An air gripper's speed is set by a needle. This piece holds the needle in the body and leads air to it; 20,000 a year. Datum: the body's side face, depths inward.

- Body: thread M5 × 0.5 to 8.4 mm, flat floor at 9.2 mm with the outlet in its middle. The mouth is counterbored 5.55 mm, 1 mm deep, for an O-ring 4 × 0.8 mm, and its lead-in is 5.95 mm wide.
- Air comes from a 1.45 mm drilling that crosses the thread at 4.75 mm, whichever way the piece ends up turned.
- Needle: M2 thread outside; inside, a collar 2.85 mm across with an O-ring that seals in a 3 mm bore. The collar's top must stop at 1.1 mm, so that the needle can't be screwed or blown out.
- An M2 lock nut sits on top.
- 0.7 MPa; tightened with 1 N m.

The spanner needs a hexagon and the rest is round, so I turn it from 7 mm hexagon brass bar and nickel plate it. Brass cuts fine threads cleanly.

The head, 2 mm high, seats on a closed ring about 0.5 mm wide round the counterbore's mouth. Under it a neck of 4.3 mm gives the O-ring its place.

The drilling may meet the piece at any angle, so a waist of 4.1 mm, 1.3 mm wide, runs round it at 4.75 mm. Air flows round the waist and in through a 1 mm cross hole. That hole is drilled before the bore, so that no burr is left where the needle's O-ring slides.

The 3 mm bore comes from the inner end and stops at 1.1 mm. The roof left there is the needle's stop, and with the head it gives 3.1 mm of M2 thread. A 0.2 mm cone at the bore's mouth leads the O-ring in.

CAD program (CadQuery, mm):

```python
"""Needle retainer. The body's side face is z = 0 and z points outward, so depths are negative. Air runs round its waist and in by the cross hole. Its roof keeps the needle from being screwed or blown out."""

import math

import cadquery as cq

MOUTH = 0.3  # chamfer round the shank's inner end
LEAD_IN = 0.2
BODY_W = 34.5
PASSAGE_Y = 12.5
NEEDLE_D = 2
GLAND_D = 5
GLAND_L = 7.6
GLAND_HEX, GLAND_HEAD, GLAND_CROWN_D = 7, 2, 6  # the head seats on a closed ring round its O-ring's counterbore
WAIST_D, WAIST_W, WAIST_AT, CROSS_HOLE_D = 4.1, 1.3, PASSAGE_Y - BODY_W / 2, 1
GLAND_BORE, GLAND_ROOF, GLAND_RELIEF_D, RELIEF_W = 3, -1.1, 4.3, 1


def turned(points):
    """The solid that an outline of (diameter, z) points sweeps about z."""
    outline = [(d / 2, z) for d, z in points]
    return cq.Workplane("XZ").polyline(outline).close().revolve(360, (0, 0, 0), (0, 1, 0))


crown = turned([(0, 0), (GLAND_CROWN_D + 2 * GLAND_HEAD, 0), (GLAND_CROWN_D, GLAND_HEAD), (0, GLAND_HEAD)])
shank = turned([
    (0, 0),
    (GLAND_RELIEF_D, 0),
    (GLAND_RELIEF_D, -RELIEF_W),
    (GLAND_D, -RELIEF_W),
    (GLAND_D, WAIST_AT + WAIST_W / 2),
    (WAIST_D, WAIST_AT + WAIST_W / 2),
    (WAIST_D, WAIST_AT - WAIST_W / 2),
    (GLAND_D, WAIST_AT - WAIST_W / 2),
    (GLAND_D, -GLAND_L + MOUTH),
    (GLAND_D - 2 * MOUTH, -GLAND_L),
    (0, -GLAND_L),
])
cross_hole = (
    cq.Workplane("XZ", origin=(0, 0, WAIST_AT))
    .circle(CROSS_HOLE_D / 2)
    .extrude(GLAND_D, both=True)
)

gland = (
    cq.Workplane("XY")
    .polygon(6, GLAND_HEX / math.cos(math.radians(30)))
    .extrude(GLAND_HEAD)
    .intersect(crown)
    .union(shank)
    .cut(cross_hole)
    .faces(">Z")
    .workplane(origin=(0, 0, 0))
    .hole(NEEDLE_D)
    .faces("<Z")
    .workplane(origin=(0, 0, 0))
    .cskHole(GLAND_BORE, GLAND_BORE + 2 * LEAD_IN, 60, depth=GLAND_L + GLAND_ROOF)
)

result = gland
```
